A gearmotor of about 3.5 kg hangs behind a housing, and this plate joins the two and keeps them in line under 30 N m of torque. The housing's rear face is 76 mm square with 4 mm corner chamfers, a 50 mm bore and four M5 threads on a 44 mm square; the gearhead has a 70 mm square flange, a pilot of 50 mm that is 3 mm long, and four 5.5 mm holes on a 58 mm square. A coupling of 40 mm diameter turns inside the bore and ends flush with the housing's face, and the gearhead's shaft, which stands out 27 mm from its flange, must enter it by at least 12 mm. The yearly need is 80, for clean-room air.

The two screw patterns differ, so the plate is bolted to the housing first and the gearhead to the plate. It may be up to 27 - 12 = 15 mm thick; I make it 12 mm, in milled 6061, with the housing's outline.

A pilot of 49.96 mm, 2 mm long, centres it in the housing. On the other face a 50 mm register, 3.5 mm deep, takes the gearhead's pilot with 0.5 mm to spare. The 44 mm bore leaves 2 mm around the coupling, which the pilot surrounds.

The screws on the 44 mm square are sunk 5.5 mm, so their 5 mm heads stay below the gearhead's flange. The M5 threads on the 58 mm square go right through. At 41 mm from the axis, 30 N m puts about 180 N across each of these screws, which friction carries. A shallow round scoop is milled in the top edge.

The model, in CadQuery:

```python
"""Motor plate."""

import cadquery as cq

X_PLATE = 86
X_GEARHEAD = 98
FIT = 0.04  # comes off a spigot
EDGE = 0.5  # lead-in chamfer
CLEARANCE = {2.5: 2.9, 3: 3.4, 4: 4.5, 5: 5.5, 6: 6.6}
HOUSING = 76
HOUSING_CORNER = 4
TOP = HOUSING / 2
COUPLING_BORE = 50
PLATE_BORE = 44
PLATE_PILOT = 2
PLATE_REGISTER = 3.5
SCOOP_D, SCOOP_Y, SCOOP_DEEP = 22, -6, 4  # in the motor plate's top
M5_SINK_D = 9
PLATE_SQUARE = 44
PLATE_SINK = 5.5
MOUNT_PILOT = 50
MOUNT_SQUARE = 58


def corners(x, y):
    return [(x, y), (-x, y), (-x, -y), (x, -y)]


MOUNT_SCREWS, PLATE_SCREWS = corners(MOUNT_SQUARE / 2, MOUNT_SQUARE / 2), corners(PLATE_SQUARE / 2, PLATE_SQUARE / 2)
PLATE = X_GEARHEAD - X_PLATE

scoop = cq.Workplane("XZ", origin=(SCOOP_Y, TOP, 0)).circle(SCOOP_D / 2).extrude(SCOOP_DEEP)

plate = (
    cq.Workplane("XY")
    .rect(HOUSING, HOUSING)
    .extrude(PLATE)
    .edges("|Z")
    .chamfer(HOUSING_CORNER)
    .faces("<Z")
    .workplane(origin=(0, 0, 0))
    .circle((COUPLING_BORE - FIT) / 2)
    .extrude(PLATE_PILOT)
    .faces("<Z")
    .edges()
    .chamfer(EDGE)
    .faces(">Z")
    .workplane(origin=(0, 0, 0))
    .cboreHole(PLATE_BORE, MOUNT_PILOT, PLATE_REGISTER)
    .cut(scoop)
    .faces(">Z")
    .workplane(origin=(0, 0, 0))
    .pushPoints(MOUNT_SCREWS)
    .hole(5)
    .faces(">Z")
    .workplane(origin=(0, 0, 0))
    .pushPoints(PLATE_SCREWS)
    .cboreHole(CLEARANCE[5], M5_SINK_D, PLATE_SINK)
)

result = plate
```
